- The face of a toy robot: the front half of a hollow head that always looks ahead.
- Datum: the neck's axis at the torso's top; the head's halves meet in the plane through it.
- Torso: a six-sided hole, 14.2 mm across flats, in a 2.6 mm wall that closes round the neck from front and back.
- Back half: seats 4.6 mm wide and 1.7 mm deep at 13 mm to each side, 11.5 mm up; 2.6 × 8 screws from behind.
- Visor: a black plate cemented in from inside, its face 37 mm wide and from 17.8 to 38.8 mm up.
- Eyes: a green insert behind the visor, with two 2.4 mm holes at 4.5 mm to each side, 12.5 mm up. It must be held without screws.
- A lamp's lead passes down the neck with a plug 5 mm across.
- Load: 110 N pressed down on top.

A face with a black visor and green eyes needs three colours, so this white ABS moulding is mainly a frame for the other two. Its wall is 1.5 mm, and the visor's opening faces the way the mould opens. A shallow step, 0.9 mm wide, frames the opening.

Two studs inside pass through the insert's holes and are headed over with a hot tool. They are moulded longer by the volume of their heads.

Below, the piece forms half of a six-sided neck, 14 mm across flats, with a 20 mm flange under the torso's wall. The flats keep the head looking ahead, and the 11 mm bore lets the plug through. The chin is flat and stands 0.2 mm above the torso, so under 110 N it lands there and the flange is not loaded. I estimate 26 to 35 MPa in the shell, to be tested.

Two screw bosses end in 4.4 mm spigots that line up the back half.

The part in build123d (millimetres):

```python
"""Head front. z counts from the floor under the toy, so the brief's datum is at x = y = 0, z = 201.5; the face looks to -y."""

import math
from bisect import bisect
from collections import namedtuple
from functools import cache
from itertools import accumulate
from build123d import *

WALL = 1.5
DRAFT = 1.0  # degrees
PLAY = 0.2  # between mouldings that move or drop into each other
LEAD = 0.4  # chamfer that leads a spigot, peg or pin into its seat
LAP = 1.0  # the bodies of a half shell start this far behind its parting
PILOT_D = 2.1
BOSS_D = 5.5
SPIGOT_D, SPIGOT_H = 4.4, 1.6
STAKE_D, STAKE_HEAD_D, STAKE_HEAD_H = 2.2, 3.8, 1.0
HEAD = ((200.5, -9, 9, 8), (203, -18, 18, 15.5), (207, -23.5, 23.5, 20), (213, -26.8, 26.8, 23), (222, -28, 28, 24.2), (231, -26.5, 26.5, 22.8),
        (238, -22.8, 22.8, 19.5), (243.5, -16.5, 16.5, 14.2), (246.5, -10, 10, 8.7), (247.8, -2.5, 2.5, 2))
CHIN_Z = 201.7
CREST = ((9.5, 241), (5, 252.3))  # (half width, height) of its foot and its top
CREST_FRONT = ((-14.2, 244), (-11.8, 252.3))  # (y, z)
CREST_GROOVES, CREST_GROOVE_D = (246.2, 248.2, 250.2), 1.0
BROW, BROW_H = ((6.8, 236), (10.6, 241), (7, 246)), 0.5
EAR_AT, EAR_TILT = (19, 216.1), 6
EAR = ((9.8, 0), (9.2, 11.2), (8.2, 12.2), (6.8, 12.4), (6.4, 13.6), (5.4, 14.2), (1.2, 14.5))  # (radius, height)
EAR_FIN = ((219, 22, 31, 6.5), (226, 22, 30, 5.5), (231, 21, 28.6, 4.5), (233.5, 21, 26.5, 3))
TEMPLE_PAD = ((15, 241.6), (21, 236.4), 3.2)  # ends and radius
VISOR = ((16.4, 219.3), (18.2, 221.5), (18.6, 231), (17.6, 235.3), (11.2, 240.3), (7.8, 237))
VISOR_FRAME = (0.9, 0.2)
HEAD_STAKES = ((-4.5, 214), (4.5, 214))
HEAD_STAKE_Y = -17.0
HEAD_SCREWS = ((-13, 213), (13, 213))
NECK_AF, NECK_BORE, NECK_FLANGE_D = 14.0, 11.0, 20.0
CHEST_TOP = 201.5
JOINT_WALL = 2.6  # the torso's wall, over the neck's flange


def sin(degrees):
    return math.sin(math.radians(degrees))


def cos(degrees):
    return math.cos(math.radians(degrees))


def tan(degrees):
    return math.tan(math.radians(degrees))


def spaced(rows):
    """The run along the rows' outline up to each of them."""
    return [0, *accumulate(math.hypot(b[0] - a[0], max(abs(v - u) for u, v in zip(a[1:], b[1:]))) for a, b in zip(rows, rows[1:]))]


def smoothed(rows, count):
    """Rows at even steps, on curves that pass through the given ones and never overshoot them."""
    run = spaced(rows)
    rates = [[(v - u) / (t - s) for u, v in zip(a, b)] for a, b, s, t in zip(rows, rows[1:], run, run[1:])]
    slopes = [rates[0], *([2 * p * q / (p + q) if p * q > 0 else 0 for p, q in zip(a, b)] for a, b in zip(rates, rates[1:])), rates[-1]]
    out = []
    for i in range(count):
        s = run[-1] * i / (count - 1)
        k = min(bisect(run, s), len(rows) - 1) - 1
        h = run[k + 1] - run[k]
        t = (s - run[k]) / h
        out.append([(1 + 2 * t) * (1 - t) ** 2 * a + t * (1 - t) ** 2 * h * p + t * t * (3 - 2 * t) * b + t * t * (t - 1) * h * q
                    for a, b, p, q in zip(rows[k], rows[k + 1], slopes[k], slopes[k + 1])])
    return out


def rolled(rows, inset):
    """The rows that a ball of that radius leaves when it rolls inside them; outside them if the inset is negative."""
    fine, way, out = smoothed(rows, 400), math.copysign(1, inset), []
    for step in range(61):
        s = rows[0][0] + inset + (rows[-1][0] - rows[0][0] - 2 * inset) * (1 - cos(3 * step)) / 2
        near = [(r, math.sqrt(max(inset ** 2 - (r[0] - s) ** 2, 0))) for r in fine if abs(r[0] - s) <= abs(inset) + 1e-6]
        row = (s, *(side * way * min(side * way * r[i] - reach for r, reach in near) for i, side in ((1, -1), (2, 1), (3, 1))))
        if row[2] - row[1] > 2 and row[3] > 1:
            out.append(row)
    return out


def section(s, x0, x1, depth, full):
    """Half an oval in front of the parting. full: 0 an ellipse, 1 a cushion."""
    rise, flat = 0.63 + 0.37 * full, 0.5 + 0.5 * full
    poles = ((1, 0), (0.985, rise), (flat, 1.6 - rise / 2))
    points = [((x0 + x1) / 2 + u * (x1 - x0) / 2, LAP - v * (depth + LAP), s) for u, v in (*poles, *((-u, v) for u, v in poles[::-1]))]
    return Wire([Edge.make_bezier(*points), Edge.make_line(points[-1], points[0])])


@cache
def body(rows, inset=0.0, full=0.0):
    """The front half of a smooth body along z, or the same so much smaller all round."""
    count = min(max(round(spaced(rows)[-1] / 3), 9), 22)
    return Solid.make_loft([section(*row, full) for row in smoothed(rolled(rows, inset) if inset else rows, count)])


def face_at(x, z, direction, inset=0.0, draft=DRAFT):
    """A flat face of a front shell through (x, z) that looks along direction (degrees from +x toward +z), with its draft."""
    normal = Vector(cos(direction) * cos(draft), -sin(draft), sin(direction) * cos(draft))
    return Plane(Vector(x, 0, z) - normal * inset, z_dir=normal)


def trimmed(shape, *planes):
    """What lies behind all of these planes."""
    for plane in planes:
        shape = shape.split(plane, Keep.BOTTOM)
    return shape


def both_sides(half):
    """The corners of an outline that is symmetric about x = 0, from those on its right."""
    return (*half, *((-x, z) for x, z in half[::-1] if x))


def outline(points, radius=0.0, grow=0.0):
    """A polygon with rounded corners."""
    turning = sum(a[0] * b[1] - b[0] * a[1] for a, b in zip(points, (*points[1:], points[0])))
    with BuildSketch() as sketch:
        Polygon(*(points if turning > 0 else points[::-1]), align=None)
        if radius:
            fillet(sketch.vertices(), radius)
        if grow:
            offset(amount=grow)
    return sketch.sketch


def along_y(sketch, y0=2 * LAP, y1=-60.0, taper=0.0):
    """A sketch in (x, z), drawn out from y0 to y1."""
    with BuildPart() as prism:
        extrude(Plane.XZ.offset(-y0) * sketch, amount=abs(y1 - y0), dir=(0, math.copysign(1, y1 - y0), 0), taper=taper)
    return prism.part


def raised(rows, height, sketch, full=0.0, taper=0.7):
    """A plate that follows a body and stands so high above it."""
    return body(rows, -height, full) & along_y(sketch, y1=-45, taper=taper)


def post(start, end, d, taper=0.6):
    """A round post or core pin that is d across at start and widens toward end by its draft."""
    start, way = Vector(start), Vector(end) - Vector(start)
    plane = Plane(start, z_dir=way) if abs(way.Y) > 1e-6 else Plane(start, x_dir=(0, 1, 0), z_dir=way)
    return Solid.make_cone(d / 2, d / 2 + way.length * tan(taper), way.length, plane) if taper else Solid.make_cylinder(d / 2, way.length, plane)


def cone(start, way, d0, d1, length):
    way = Vector(way)
    return Solid.make_cone(d0 / 2, d1 / 2, length, Plane(start, z_dir=way) if abs(way.Y) > 1e-6 else Plane(start, x_dir=(0, 1, 0), z_dir=way))


def spigot(foot, tip, d, lead=LEAD, taper=0.0):
    """A round peg with a chamfered tip."""
    way = (Vector(tip) - Vector(foot)).normalized()
    neck = Vector(tip) - way * lead
    return post(neck, foot, d, taper) + cone(neck, way, d, d - 1.5 * lead, lead)


def pilot(mouth, end, d=PILOT_D):
    """The cored hole for a screw: a little over d at its mouth, and narrowing by its draft."""
    return post(mouth, end, d + 0.06, -0.55)


def capsule(start, end, radius):
    """A round-ended pad between two (x, z) places."""
    a, way = Vector(start[0], 0, start[1]), Vector(end[0] - start[0], 0, end[1] - start[1])
    with BuildPart() as pad:
        with BuildSketch(Plane(a + way / 2, x_dir=way, z_dir=way.cross(Vector(0, 1, 0)))):
            SlotCenterToCenter(way.length, 2 * radius)
            split(bisect_by=Plane.XZ, keep=Keep.BOTTOM)
        revolve(axis=Axis(a, way))
    return pad.part


def block(x0, x1, y0, y1, z0, z1):
    return Solid.make_box(x1 - x0, y1 - y0, z1 - z0, Plane((x0, y0, z0)))


def other_side(shape):
    return shape.mirror(Plane.YZ)


def pod(profile, inset, oval=1.0):
    """The front half of a stepped disc on z = 0 from its (radius, height) corners, or the room in it."""
    if inset:
        (foot, _), (rim, top), (tip, crown) = profile[0], profile[2], profile[-1]
        profile = ((foot - inset, 0), (rim - inset / 2, top - inset), (tip, crown - inset - 0.5))
    return Solid.make_loft([section(z, -r, r, oval * r, 0) for r, z in profile], ruled=True)


PARTING = Plane.XZ.reverse()  # a front shell lies behind this plane


@cache
def head_form(inset=0.0):
    (foot, foot_z), (top, top_z) = CREST
    (y0, z0), (y1, z1) = CREST_FRONT
    crest = trimmed(block(-20, 20, -30, LAP, foot_z - 4, 260), face_at(0, top_z, 90, inset, 2),
                    *(face_at(s * top, top_z, 90 - s * (90 - math.degrees(math.atan2(foot - top, top_z - foot_z))), inset) for s in (1, -1)),
                    Plane((0, y1, z1), z_dir=(0, z0 - z1, y1 - y0)).offset(-inset))
    ear = Pos(EAR_AT[0], 0, EAR_AT[1]) * Rot(Y=90 - EAR_TILT) * pod(EAR, inset)
    with BuildPart() as head:
        add(body(HEAD, inset))
        add([crest, ear, other_side(ear)])
        split(bisect_by=face_at(0, CHIN_Z, -90, inset), keep=Keep.BOTTOM)
    return head.part


@cache
def head_skin():
    with BuildPart() as head:
        add(head_form())
        add(raised(HEAD, BROW_H, outline(both_sides(BROW))))
        (y0, z0), (y1, z1) = CREST_FRONT
        for z in CREST_GROOVES:
            y = y0 + (y1 - y0) * (z - z0) / (z1 - z0) - CREST_GROOVE_D / 5
            add(post((-CREST[1][0], y, z), (CREST[1][0], y, z), CREST_GROOVE_D, 0), mode=Mode.SUBTRACT)
        for piece in (body(EAR_FIN), capsule(*TEMPLE_PAD)):
            add([piece, other_side(piece)])
        split(bisect_by=PARTING, keep=Keep.BOTTOM)
    return head.part


def joint_plane(at, direction, depth=0.0):
    """A plane across a peg that goes into the torso at this (x, z) along direction."""
    way = Vector(cos(direction), 0, sin(direction))
    return Plane(Vector(at[0], 0, at[1]) + way * depth, x_dir=(-way.Z, 0, way.X), z_dir=way)


PEG_L = JOINT_WALL + PLAY + WALL
Joint = namedtuple("Joint", "at direction size sides bore flange_d flange_t length")
NECK_JOINT = Joint((0, CHEST_TOP), -90, NECK_AF, 6, NECK_BORE, NECK_FLANGE_D, WALL, PEG_L)


def peg_shank(joint, start, end, grow=0.0):
    """Round where it turns, six-sided where it is keyed."""
    with BuildPart() as shank:
        with BuildSketch(joint_plane(joint.at, joint.direction, start)):
            if joint.sides:
                RegularPolygon(joint.size / 2 + grow, joint.sides, major_radius=False)
            else:
                Circle(joint.size / 2 + grow)
        extrude(amount=end - start)
    return shank.part


def on_peg(joint, depth):
    return joint_plane(joint.at, joint.direction, depth).origin


def peg_rod(joint, d, start, end):
    return post(on_peg(joint, start), on_peg(joint, end), d, 0)


def peg(joint):
    """The front half of a flanged peg that the torso's halves trap."""
    flange = trimmed(peg_rod(joint, joint.flange_d, 0, 2 * joint.length),
                     face_at(*joint.at, joint.direction, -joint.length), face_at(*joint.at, joint.direction + 180, joint.length - joint.flange_t))
    return trimmed(peg_shank(joint, -1, joint.length - 0.5) + flange, PARTING)


def peg_bore(joint):
    return peg_rod(joint, joint.bore, -2 * WALL, joint.length + 1)


def skin_y(shape, x, z):
    """Where a front half's surface lies at (x, z)."""
    return min(point.Y for point, _ in shape.find_intersection_points(Axis((x, -60, z), (0, 1, 0))))


def inward(places, d, y):
    """Posts that stand out from a front half's wall as far as y."""
    return [post((x, y, z), (x, -45, z), d) for x, z in places]


def front_shell(skin, room, screws, pads=()):
    """A front half with its screw bosses, whose spigots locate the back half."""
    with BuildPart() as shell:
        add(skin)
        add(room.cut(*inward(screws, BOSS_D, 0), *pads), mode=Mode.SUBTRACT)
        add([spigot((x, 0, z), (x, SPIGOT_H, z), SPIGOT_D) for x, z in screws])
        add([pilot((x, SPIGOT_H, z), (x, skin_y(room, x, z) + 1, z)) for x, z in screws], mode=Mode.SUBTRACT)
    return shell.part


def stakes(places, seat_y, top_y, staked):
    """Studs through the eyes' insert, drawn headed over if staked; as moulded (not staked) they are longer by the head's volume."""
    studs = [post((x, seat_y, z), (x, top_y + (0 if staked else STAKE_HEAD_H * (STAKE_HEAD_D / STAKE_D) ** 2), z), STAKE_D + 0.1, -0.55) for x, z in places]
    return studs + [post((x, top_y, z), (x, top_y + STAKE_HEAD_H, z), STAKE_HEAD_D, 0) for x, z in places if staked]


def visor_outline(grow=0.0):
    return outline(both_sides(VISOR), 0.8, grow)


staked = True

with BuildPart() as head:
    add(front_shell(head_skin(), head_form(WALL), HEAD_SCREWS))
    add(along_y(visor_outline(), -5), mode=Mode.SUBTRACT)
    add(along_y(visor_outline(VISOR_FRAME[0]), -5) - body(HEAD, VISOR_FRAME[1]), mode=Mode.SUBTRACT)
    add(peg(NECK_JOINT))
    add(peg_bore(NECK_JOINT), mode=Mode.SUBTRACT)
    add(stakes(HEAD_STAKES, skin_y(head_skin(), *HEAD_STAKES[0]) + 0.8, HEAD_STAKE_Y, staked))

result = head.part
```
